This cheek carries one end of a rotary table's tilting housing. x is measured from the platen's centre, heights from the machine table.

It stands against the side of the base, which is 40 mm high and runs from x −236 to 72. That side is recessed to 109 mm radius round the tilt axis, at x −115, height 130.

A 99.92 mm trunnion with a 206 mm flange turns in the cheek and ends 6 mm short of its outer face. To lock the tilt, an M20 bolt draws a 212 mm disc against that face. The tilt shaft's bearing, 35.96 mm, passes through at x 15, height 64.3. Three M6 screws hold its 62 mm flange to the outer face, evenly spaced at 24.5 mm radius, one of them straight below the bearing's axis. Two M3 screws hold a vernier to the same face, 114 mm from the tilt axis toward +x, 8° above and below its level.

While tilting, the trunnion presses sideways with 8.1 kN; the work adds 2.5 kN down. Stay below the platen's face at 260 mm and clear of the machine table. Coolant reaches it. Quantity: 120 a year.

The trunnion's load and the locking squeeze both pass through this one plate, so it needs a long bore and two flat faces. I cast it in sand from GJL-300, stress relieve it, then face and bore it.

It is 50 mm thick. The trunnion bears on about 43 mm of the 100 mm bore: 8.5 kN / (100 × 43) = 2 MPa. Oiled iron carries that without a bush, and an oiler on the crown feeds it.

The crown's radius is 111 mm, so the 212 mm disc beds on flat metal all round. Its top is at 241 mm, 19 mm under the platen's face. The foot stops 2 mm above the machine table, so that only the base seats there.

Three M16 screws at height 20 hold it, placed clear of the base's recess.  Two 10 mm dowel holes are reamed through cheek and base together, once the trunnions are aligned.

The model, in FreeCAD:

```python
"""Far cheek. The origin is on the tilt axis, in the face that stands against the base; z points outward, y up, and x against the brief's x."""

import math

import FreeCAD as App
import Part
from FreeCAD import Vector

DOWN = Vector(0, 0, -1)
FRONT = Vector(0, -1, 0)
PITCH = {3: 0.5, 5: 0.8, 6: 1, 8: 1.25, 10: 1.5, 12: 1.75, 16: 2, 20: 2.5}  # ISO 261, coarse
DRAFT = math.radians(1)
STOCK = 4
BREAK = 0.5
CAST_BREAK = 1
CAST_BEVEL = STOCK + CAST_BREAK  # on the pattern


def centres(module, starts, teeth, worm_d):
    """Centre distance of a right-hand worm and its wheel, from the normal module."""
    helix = math.asin(starts * module / worm_d)
    return teeth * module / math.cos(helix) / 2 + worm_d / 2


def polar(r, angle, z):
    return Vector(r * math.cos(math.radians(angle)), r * math.sin(math.radians(angle)), z)


def circle_of(r, count, z, start=0):
    return [polar(r, start + 360 * k / count, z) for k in range(count)]


PIVOT_X, PIVOT_Z = -115, 130
TILT_Z = PIVOT_Z - centres(module=3, starts=1, teeth=54, worm_d=36)
INPUT_X, INPUT_Z = 15, TILT_Z + centres(module=2, starts=3, teeth=20, worm_d=26)
FAR_T = 50
CHEEK_R, CHEEK_SHOULDER, CHEEK_TOE, CHEEK_SOLE, TOE_R = 111, 45, 230, 2 - PIVOT_Z, 30
TRUNNION_D = 100
FOOT_Z, FOOT_SCREW_XS, FOOT_DOWEL_XS, FOOT_GRIP = 20, (-175, -50, 55), (-208, 25), 21
OILER_D, OILER_H = 10, 11.5  # DIN 3410 F
VERNIER_SCREW_R = 114
VERNIER_SCREWS = (172, 188)
CARTRIDGE_D = 36
CARTRIDGE_SCREW_R = 24.5


def holes(places, along, d, depth, fit="drill", sink=(), cone=0):
    """Like holes: mouths, direction, size and depth; fit is drill, ream or tap; sink is a counterbore, cone a countersink."""
    tools = []
    for p in places:
        tools.append(Part.makeCylinder(d / 2, depth, p, along))
        if fit == "tap":
            tools.append(Part.makeCylinder((d - PITCH[d]) / 2, depth + 3 * PITCH[d], p, along))
        if sink:
            tools.append(Part.makeCylinder(sink[0] / 2, sink[1], p, along))
        if cone:
            tools.append(Part.makeCone(cone / 2, 0, cone / 2, p, along))
    return tools


def cheek_outline(z, inset):
    """The cheek's outline at z, drawn in by inset; the toe points to -x."""
    up = Vector(0, 0, 1)
    corner_r = CAST_BEVEL + 1.5
    shoulder = 180 - CHEEK_SHOULDER

    # the flank runs on from the crown, tangent at the shoulder, to the toe
    out = polar(1, shoulder, 0)
    chord = Vector(-CHEEK_TOE, CHEEK_SOLE, 0) - out * CHEEK_R
    flank_r = -chord.dot(chord) / (2 * chord.dot(out))
    flank = out * (CHEEK_R - flank_r)

    corner_y = CHEEK_SOLE + corner_r
    toe_x = flank.x - math.sqrt((flank_r - corner_r) ** 2 - (corner_y - flank.y) ** 2)
    heel_x = CHEEK_R - corner_r
    toe_angle = math.degrees(math.atan2(corner_y - flank.y, toe_x - flank.x))

    sole = CHEEK_SOLE + inset
    back = CHEEK_R - inset
    return Part.Wire([
        Part.makeCircle(CHEEK_R - inset, Vector(0, 0, z), up, 0, shoulder),
        Part.makeCircle(flank_r - inset, Vector(flank.x, flank.y, z), up, shoulder, toe_angle),
        Part.makeCircle(corner_r - inset, Vector(toe_x, corner_y, z), up, toe_angle, 270),
        Part.makeLine(Vector(toe_x, sole, z), Vector(heel_x, sole, z)),
        Part.makeCircle(corner_r - inset, Vector(heel_x, corner_y, z), up, 270, 360),
        Part.makeLine(Vector(back, corner_y, z), Vector(back, 0, z)),
    ])


def cheek_casting(thickness):
    """Both rims are cast with a bevel, of which facing leaves a chamfer."""
    low, high = -STOCK, thickness + STOCK
    draw = (high - low) * math.tan(DRAFT)
    bevel_h = CAST_BEVEL * math.cos(DRAFT)
    bevel_in = CAST_BEVEL * math.sin(DRAFT)
    return Part.makeLoft([
        cheek_outline(low, CAST_BEVEL),
        cheek_outline(low + bevel_h, bevel_in),
        cheek_outline(high - bevel_h, draw - bevel_in),
        cheek_outline(high, draw + CAST_BEVEL),
    ], True, True)


def faced_block(thickness):
    """The space between the faced sides; the toe is rounded in plan."""
    y = -2 * CHEEK_R
    toe_z = thickness + STOCK + 1 - TOE_R
    end = math.asin((thickness - toe_z) / TOE_R)
    a, b, c = [Vector(-CHEEK_TOE + TOE_R - TOE_R * math.cos(t), y, toe_z + TOE_R * math.sin(t))
               for t in (0, end / 2, end)]
    sides = Part.makePolygon([c, Vector(2 * CHEEK_R, y, thickness), Vector(2 * CHEEK_R, y, 0),
                              Vector(-CHEEK_TOE, y, 0), a])
    profile = Part.Wire([Part.Arc(a, b, c).toShape()] + sides.Edges)
    return Part.Face(profile).extrude(Vector(0, 4 * CHEEK_R, 0))


thickness = FAR_T

piece = cheek_casting(thickness).common(faced_block(thickness))

# trunnion bore, with chamfered mouths
r = TRUNNION_D / 2
bore = Part.Face(Part.makePolygon([
    Vector(0, 0, 0), Vector(r + 1, 0, 0), Vector(r, 0, 1),
    Vector(r, 0, thickness - 1), Vector(r + 1, 0, thickness), Vector(0, 0, thickness),
    Vector(0, 0, 0),
])).revolve(Vector(0, 0, 0), Vector(0, 0, 1), 360)
piece = piece.cut(bore)

cartridge = Vector(PIVOT_X - INPUT_X, INPUT_Z - PIVOT_Z, 0)
piece = piece.cut(Part.makeCylinder(CARTRIDGE_D / 2, thickness + 2, cartridge - Vector(0, 0, 1)))

foot_screws = holes([Vector(PIVOT_X - x, FOOT_Z - PIVOT_Z, thickness) for x in FOOT_SCREW_XS],
                    DOWN, 17.5, thickness, sink=(25, thickness - FOOT_GRIP), cone=25 + 2 * BREAK)
dowels = holes([Vector(PIVOT_X - x, FOOT_Z - PIVOT_Z, thickness) for x in FOOT_DOWEL_XS],
               DOWN, 10, thickness, "ream", cone=10 + 2 * BREAK)
oiler_place = [Vector(0, CHEEK_R, thickness / 2)]
oiler = holes(oiler_place, FRONT, OILER_D, OILER_H + 2, "ream")
oil_way = holes(oiler_place, FRONT, 7, CHEEK_R - TRUNNION_D / 2 + 1)
tilt_bearing_screws = holes([cartridge + p for p in circle_of(CARTRIDGE_SCREW_R, 3, thickness, 30)],
                            DOWN, 6, 16, "tap")
vernier_screws = holes([polar(VERNIER_SCREW_R, a, thickness) for a in VERNIER_SCREWS], DOWN, 3, 8, "tap")

for tool in foot_screws + dowels + oiler + oil_way + tilt_bearing_screws + vernier_screws:
    piece = piece.cut(tool)

result = piece
Part.show(result)
```
